A palm-sized toy quadcopter flies on four small propellers. This one turns clockwise seen from above and blows downward.

- Shaft: plain, 1 mm diameter, standing 4.7 mm above the motor mount's top face, which is the datum. No key or thread.
- Guard ring: inner radius 23.5 mm about the shaft, upper edge 4.2 mm above the datum. Spokes stay below the datum.
- Duty: lifts 12.5 g at 23,500 rpm in a hover and 22 g at 31,000 rpm, with up to 1.15 mN m at the shaft.
- It will strike furniture and fingers, and must give way before it cuts.
- A child pulls it off and pushes on a new one by hand; 10 to 20 N is about right.
- Needed: 200,000 a year.

It has to bend in a collision, so it is polypropylene, injection moulded in one piece. Two blades reach a radius of 21.3 mm and clear the ring by 2.2 mm.

The plan is widest, 7.6 mm, at 13 mm radius. There the blade stands at 22 degrees, easing to 16 at the tip, because the tip moves faster through the same air. The section is a cambered aerofoil, about 0.8 mm thick with edges under 0.25 mm.

At 31,000 rpm a 0.08 g blade with its centre at 12 mm pulls with 0.00008 × 0.012 × 3,246² = 10 N. Over some 2.1 mm² at the root that is a low 5 MPa.

The hub is 3.7 mm across. Its socket is a hexagon 0.97 mm across flats and 4.1 mm deep, with a lead-in. Six flats grip the shaft and the corners leave room for the plastic to give; the push-on force is to be tested.

The model, in build123d:

```python
"""Propeller CW.

Origin under the hub, 0.6 mm above the motor mount's top face.
POD_TOP, MOTOR_TOP and PROP_Z count from a level 0.2 mm above that face.
"""

import math
from build123d import *

WALL = 0.8
CRUSH = 0.08  # a socket's usual interference across its flats; this part takes LIGHT_CRUSH instead
LIGHT_CRUSH = 0.03  # interference of the motor's shaft across the socket's flats; meant to go on and off with 10 to 20 N, still to be tested
LEAD_IN = 0.3
POD_TOP = -0.2
SHAFT_D = 1
SHAFT_OUT = 5.5
MOTOR_TOP = POD_TOP - WALL
PROP_R = 21.3
PROP_HUB_D = 3.7
PROP_Z = 0.4
PROP_HUB_HEIGHT = 6.4
BLADE_Z = 4.1
BLADE_PLAN = [(1, 1.1), (4, 2), (8, 3.2), (13, 3.8), (17.5, 3.4), (19.6, 2.5), (20.7, 1.5), (PROP_R, 0.4)]  # radius, half chord
BLADE_THICK = 0.85  # along the shaft; across the twisted blade it leaves just over the least wall of 0.7 for PP
BLADE_EDGE = 0.25
BLADE_FOIL = [(1, 0), (0.9, 0.6), (0.6, 0.97), (0, 1), (-0.65, 1), (-0.85, 0.65), (-1, 0)]
BLADE_PITCH = 41
BLADE_EASE = 6.5  # inside this radius the twist eases into the hub
BLADE_CAMBER = 0.025


def socket(d, z0, z1, crush=CRUSH, lead=LEAD_IN):
    """A hexagonal socket whose flats grip a round peg of diameter d that enters at z0 through a lead-in."""
    at = Plane((0, 0, z0), x_dir=(1, 0, 0), z_dir=(0, 0, z1 - z0))
    with BuildPart() as part:
        with BuildSketch(at):
            RegularPolygon((d - crush) / 2 + lead / 2, 6, major_radius=False, rotation=30)
        extrude(amount=lead, taper=math.degrees(math.atan(0.5)))
        with BuildSketch(at):
            RegularPolygon((d - crush) / 2, 6, major_radius=False, rotation=30)
        extrude(amount=abs(z1 - z0))
    return part.part


def turned(*profile):
    """The body of revolution of an outline of (radius, z), with a third number where a corner is rounded."""
    with BuildPart() as part:
        with BuildSketch(Plane.XZ) as sketch:
            with BuildLine():
                Polyline([p[:2] for p in profile], close=True)
            make_face()
            for x, z, r in (p for p in profile if len(p) == 3):
                fillet(sketch.vertices().sort_by_distance((x, z, 0))[0], r)
        revolve(axis=Axis.Z)
    return part.part


def blade_point(x, y, hand, lift=0.0):
    """A point above the twisted, cambered middle surface of the blades."""
    slope = hand * BLADE_PITCH / math.tau * x / (x ** 2 + BLADE_EASE ** 2)
    return Vector(x, y, BLADE_Z + slope * y - BLADE_CAMBER * y ** 2 + lift)


def blade_section(x, half, hand):
    """The aerofoil at radius x: it swells behind the leading edge and thins toward the trailing one; both end in a flat BLADE_EDGE high."""
    swell = (BLADE_THICK - BLADE_EDGE) * min(half, 1)
    upper, lower = (Edge.make_spline([blade_point(x, hand * along * half, hand, side * (BLADE_EDGE + full * swell) / 2) for along, full in BLADE_FOIL],
                                     parameters=[-along for along, _ in BLADE_FOIL]) for side in (1, -1))
    return Wire([upper, Edge.make_line(upper @ 1, lower @ 1), lower.reversed(), Edge.make_line(lower @ 0, upper @ 0)])


hand = -1

r = PROP_HUB_D / 2
with BuildPart() as part:
    add(turned((0, 0), (r - 0.06, 0), (r, BLADE_Z), (r - 0.04, PROP_HUB_HEIGHT, 1.3), (0, PROP_HUB_HEIGHT)))
    with PolarLocations(0, 2):
        add(Solid.make_loft([blade_section(x, half, hand) for x, half in BLADE_PLAN]))
    add(socket(SHAFT_D, 0, MOTOR_TOP + SHAFT_OUT - PROP_Z, LIGHT_CRUSH), mode=Mode.SUBTRACT)

result = part.part
```
